We need a hood round the milling spindle's nose that draws dust and mist into a hose.

Origin: on the spindle's axis, 4 mm below the nose's face; z up, y toward the hose's side.
- Nose: 100 mm round from z = 4 to 150, where the spindle's body begins. Hold on to this; it can't be drilled.
- Slide beside the body: reaches y = 105, from z = 150 up.
- Ring brush: stem 124 mm outside and 12 mm high, bristles 15 mm below it, ending at z = 0.
- Tool changer: its forks come in below z = -5. On the -y side, up to z = 120, stay within 76 mm of the axis.
- Hose: 75 mm inside, cuff 35 mm, rising upward with a band clamp.

The hose tugs with up to 50 N. Chips and oil mist. 20 a year.

Twenty hoods with a closed duct inside don't pay for a mould, and sheet metal would need many seams. Printed from PA12 powder, it is one piece with 4 mm duct walls, light and oil-proof.

The ring round the tool is 132 mm outside, within the changer's 76 mm radius. Its rim stops at z = 15, where the glued-in brush takes over, so the forks pass underneath. A flat, tapering duct leads to the hose's port at y = 190. There the 75 mm spigot rises 47 mm clear of the slide.

A collar grips the nose over 21 mm, with 0.2 mm of play. It is slit at the back and also undercut from the roof by a 2 mm slot, so one M5 screw through two lugs can close it without bending the hood. The collar ends at z = 148, just below the spindle's body. Paint seals the grainy surface.

The model, in build123d:

```python
"""Dust hood. Clamps on the spindle's nose; z = 0 is 4 mm below the nose's face."""

from math import sqrt
from build123d import *

CLEAR = {4: 4.5, 5: 5.5, 6: 6.6, 8: 9, 10: 11, 12: 13.5, 16: 17.5, 24: 25}
LEAD_IN = 0.5
HOSE_D = 75
CUFF_L = 35
NOSE_D = 100
HOOD_D, HOOD_WALL, HOOD_PORT_Y, HOOD_PORT_D = 132, 4, 190, 86
BRUSH_H, HOOD_DUCT, HOOD_ROOF, HOOD_COLLAR, HOOD_PORT_Z = 15, 65, 125, 148, 155  # heights over z = 0
HOOD_BORE, HOOD_COLLAR_D, HOOD_SLIT, HOOD_LUG_X, HOOD_LUG_HALF = NOSE_D + 0.2, 128, 5, -72, 12
UP = (0, 0, 1)
DOWN = (0, 0, -1)
FAR = (0, 1, 0)
STANDING = (Align.CENTER, Align.CENTER, Align.MIN)
HANGING = (Align.CENTER, Align.CENTER, Align.MAX)


def block(xs, ys, zs, mode=Mode.ADD):
    """A box between two values on each axis."""
    with Locations(tuple(sum(pair) / 2 for pair in (xs, ys, zs))):
        Box(*(abs(b - a) for a, b in (xs, ys, zs)), mode=mode)


def rod(d, z0, z1, mode=Mode.ADD):
    with Locations((0, 0, z0)):
        Cylinder(d / 2, z1 - z0, align=STANDING, mode=mode)


def seats(points, way):
    """A place at each point, with its z along way."""
    return [Plane(point, z_dir=way).location for point in points]


def bosses(points, way, d, height):
    with Locations(seats(points, way)):
        Cylinder(d / 2, height, align=STANDING)


def holes(points, way, d, depth):
    """Plain holes into the face that looks along way."""
    with Locations(seats(points, way)):
        Cylinder(d / 2, depth, align=HANGING, mode=Mode.SUBTRACT)


def lead_in(point, way, d):
    with Locations(seats([point], way)):
        Cone(d / 2, d / 2 + LEAD_IN, LEAD_IN, align=HANGING, mode=Mode.SUBTRACT)


def about(middle, span):
    return (middle - span / 2, middle + span / 2)


def duct_outline(wall):
    big, small = HOOD_D / 2 - wall, HOOD_PORT_D / 2 - wall
    lean = (big - small) / HOOD_PORT_Y
    flat = sqrt(1 - lean**2)
    with BuildSketch() as section:
        with BuildLine():
            nose = ThreePointArc((-big * flat, big * lean), (0, -big), (big * flat, big * lean))
            port = ThreePointArc((small * flat, HOOD_PORT_Y + small * lean), (0, HOOD_PORT_Y + small), (-small * flat, HOOD_PORT_Y + small * lean))
            Line(nose @ 1, port @ 0)
            Line(port @ 1, nose @ 0)
        make_face()
    return section.sketch


w, lug_z = HOOD_WALL, (HOOD_ROOF + HOOD_COLLAR) / 2 + 1
with BuildPart() as hood:
    rod(HOOD_D, BRUSH_H, HOOD_DUCT)
    extrude(Pos(0, 0, HOOD_DUCT) * duct_outline(0), HOOD_ROOF - HOOD_DUCT)
    rod(HOOD_COLLAR_D, HOOD_ROOF, HOOD_COLLAR)
    block((HOOD_LUG_X - 8, 0), about(0, 2 * HOOD_LUG_HALF), (HOOD_ROOF + 2, HOOD_COLLAR))
    bosses([(0, HOOD_PORT_Y, HOOD_ROOF)], UP, HOOD_PORT_D, HOOD_PORT_Z - HOOD_ROOF)
    bosses([(0, HOOD_PORT_Y, HOOD_PORT_Z)], UP, HOSE_D, CUFF_L)  # 75 hose
    rod(HOOD_D - 2 * w, BRUSH_H, HOOD_DUCT + w, Mode.SUBTRACT)
    extrude(Pos(0, 0, HOOD_DUCT + w) * duct_outline(w), HOOD_ROOF - HOOD_DUCT - 2 * w, mode=Mode.SUBTRACT)
    rod(HOOD_BORE, HOOD_ROOF - w, HOOD_COLLAR, Mode.SUBTRACT)
    rod(NOSE_D + 1, HOOD_ROOF - w, HOOD_ROOF + 2, Mode.SUBTRACT)  # only the slit collar touches the nose
    lead_in((0, 0, HOOD_COLLAR), UP, HOOD_BORE)
    holes([(0, HOOD_PORT_Y, HOOD_ROOF - w)], DOWN, HOSE_D - 2 * w, 100)
    block((-HOOD_D, 0), about(0, HOOD_SLIT), (HOOD_ROOF, HOOD_COLLAR), Mode.SUBTRACT)  # the collar's slits
    block((-HOOD_D, -15), about(0, HOOD_D), (HOOD_ROOF, HOOD_ROOF + 2), Mode.SUBTRACT)
    holes([(HOOD_LUG_X, HOOD_LUG_HALF, lug_z)], FAR, CLEAR[5], 2 * HOOD_LUG_HALF)

result = hood.part
```
